Under the elbow of a robot arm, a pocket with sixteen screw heads has to be closed against dust and fingers, on 1,200 arms a year. The lid lies in a round recess, 92 mm across and 4 mm deep, in the arm's underside, and is held by four M3 button-head screws on an 83 mm circle, the first at 45° to the arm's length; their heads are 1.65 mm high, and nothing may stand below the arm. It rides on the moving arm, 425 mm from the shoulder axis, carries no load and comes off for service.

Nothing loads this lid, so it only has to be flat, light and cheap. A disc laser cut from 2 mm aluminium 5052 weighs about 35 g; the same disc in steel would be about 100 g, carried at 425 mm from the shoulder.

At 91 mm across it has 0.5 mm of play all round in the recess. With 2 mm of sheet in a 4 mm recess, 2 mm remain for the screw heads, which need 1.65 mm, so they stay inside the arm. The four holes are 3.4 mm wide. Powder coat covers the whole lid, since no face of it has to fit closely.

The model, in CadQuery:

```python
"""Elbow lid."""

import cadquery as cq

CLEAR = {3: 3.4, 4: 4.5, 5: 5.5, 6: 6.6, 8: 9}

SHEET = 2
LID_D = 91
LID_CIRCLE = 83

result = (
    cq.Workplane("XY")
    .circle(LID_D / 2)
    .extrude(SHEET)
    .faces(">Z")
    .workplane(origin=(0, 0, SHEET))
    .polarArray(LID_CIRCLE / 2, 45, 360, 4)
    .hole(CLEAR[3])
)
```
